This is the rotating drum of a robot's wheel motor, with z measured outward along the axle from the tyre's middle: it carries a 45 mm wide tyre of 135.1 mm bore, a bonded magnet ring 117.9 mm across and 22 mm long whose outer end lies at z = 13, and a 12 x 28 x 8 ball bearing from z = 16.5 to 24.5 whose inner ring stands still. A cover closes the inner side at z = -16.5 with a spigot 117.94 mm across and 2 mm long and six M4 screws on a 126 mm circle, while fixed windings 98 mm across reach z = 15 and a fixed wall stands outside at z = 30.5. The drum takes 200 N from the floor and 12 N m, in dusty indoor air; 60 are needed a year.

Magnets, bearing and cover must share one axis, or the air gap varies as the wheel turns. I therefore turn the drum from an aluminium 6061-T6 billet and cut all three seats from the open side in one chucking.

One 118 mm bore serves both the magnet ring and the cover's spigot. At z = 13 it steps down to 110 mm, which gives the ring a 4 mm shoulder. The floor at z = 16.5 clears the windings by 1.5 mm, and the web behind it is 6 mm thick.

The bearing's outer ring turns under a standing load, so its seat is 27.98 mm, a light press. A 22 mm relief, 1 mm deep, keeps the standing inner ring off the metal. Beyond it the boss stays closed by 2.5 mm against dust, and ends at z = 28.

The 135 mm outside leaves an 8.5 mm rim, just enough for the six M4 threads, 12 mm deep.

The part in CadQuery (millimetres):

```python
"""Hub."""

import cadquery as cq

THREAD_DEPTH = {3: 8, 4: 12, 5: 12, 6: 14, 8: 16}  # blind threads
LEAD_IN = 0.5

WHEEL_W = 45
HUB_D, HUB_BORE, HUB_ROOM, HUB_BOSS, MAGNET_SEAT = 135, 118, 16.5, 44, 13
COVER_SCREWS = (63, 0, 360, 6)  # radius, start, sweep, count
BEARING_PRESS = 0.02

HUB_TOP = 28
HUB_BORES = ((HUB_BORE, MAGNET_SEAT), (110, HUB_ROOM), (28 - BEARING_PRESS, HUB_ROOM + 8), (22, HUB_ROOM + 9))  # diameter and floor; 28 seats a 6001


def stepped_bore(mouth, bores):
    """The outline (r, z) of a bore from its mouth up; every step has a lead-in."""
    points = []
    for d, floor in bores:
        points += [(d / 2 + LEAD_IN, mouth), (d / 2, mouth + LEAD_IN), (d / 2, floor)]
        mouth = floor
    return points


relief_d, relief_floor = HUB_BORES[-1]  # relief for the inner ring

section = [
    (0, HUB_TOP),
    (HUB_BOSS / 2 - LEAD_IN, HUB_TOP),
    (HUB_BOSS / 2, HUB_TOP - LEAD_IN),
    (HUB_BOSS / 2, WHEEL_W / 2),
    (HUB_D / 2 - LEAD_IN, WHEEL_W / 2),
    (HUB_D / 2, WHEEL_W / 2 - LEAD_IN),
    (HUB_D / 2, -HUB_ROOM + LEAD_IN),
    (HUB_D / 2 - LEAD_IN, -HUB_ROOM),
    *stepped_bore(-HUB_ROOM, HUB_BORES[:-1]),
    (relief_d / 2, HUB_BORES[-2][1]),
    (relief_d / 2, relief_floor),
    (0, relief_floor),
]

hub = cq.Workplane("XZ").polyline(section).close().revolve(360, (0, 0, 0), (0, 1, 0))

cover_threads = (
    cq.Workplane("XY", origin=(0, 0, -HUB_ROOM))
    .polarArray(*COVER_SCREWS)
    .circle(4 / 2)
    .extrude(THREAD_DEPTH[4])
)

result = hub.cut(cover_threads)
```
